A mobile robot's conveyor deck rests on the base at six points. Design the support for one point; 1,200 are needed a year.

Take the centre of the support's top face as the datum.
- Above: a 60 mm wide hollow cross member lies on the top face. An M12 x 25 screw comes down on the datum axis through its 4 mm wall, and must be removable from above.
- Beside: the outer face of an upright 6 mm frame web is 20 mm from the axis.
- Around: the base's 3 mm top plate has its upper face 8 mm below the datum. Its opening is cut to suit the support.
- Below: keep within 80 mm of the datum, over a swinging arm.
- Load: 5.9 kN downward at worst, through the axis.
- The base is a frame of mild steel. Indoors, dry.

A plain block does this job. I saw it from 40 mm square S235 bar: the flat side lies against the web for welding, and half the bar's width is the 20 mm from web to screw. A turned post would meet the web only along a line.

The load is no trouble for the section. 5,900 N on about 1,490 mm² around the thread is about 4 MPa. The length follows from the weld and the thread. At 50 mm, 39 mm of the block lies below the top plate, which gives two long upright welds against the 20 mm offset of the load.

The M12 thread is 26 mm deep in a hole drilled to 32 mm. The screw reaches 21 mm into it, so it can't bottom. I tap it after welding, when the posts have stopped moving.

CAD program (build123d, mm):

```python
"""Deck post."""

from functools import cache
from build123d import *

DECK_POST = 40
DECK_POST_L = 50
DECK_POST_TAP = (12, 26, 32)
TAP_DRILL = {3: 2.5, 4: 3.3, 5: 4.2, 6: 5.0, 8: 6.8, 10: 8.5, 12: 10.2, 16: 14.0}  # ISO metric coarse
HANGING = (Align.CENTER, Align.CENTER, Align.MAX)


def tapped_hole(size, thread_depth, drilled_depth):
    Hole(size / 2, thread_depth)
    Hole(TAP_DRILL[size] / 2, drilled_depth)


@cache
def make_deck_post():
    with BuildPart() as post:
        Box(DECK_POST, DECK_POST, DECK_POST_L, align=HANGING)
        tapped_hole(*DECK_POST_TAP)
    return post.part


result = make_deck_post()
```
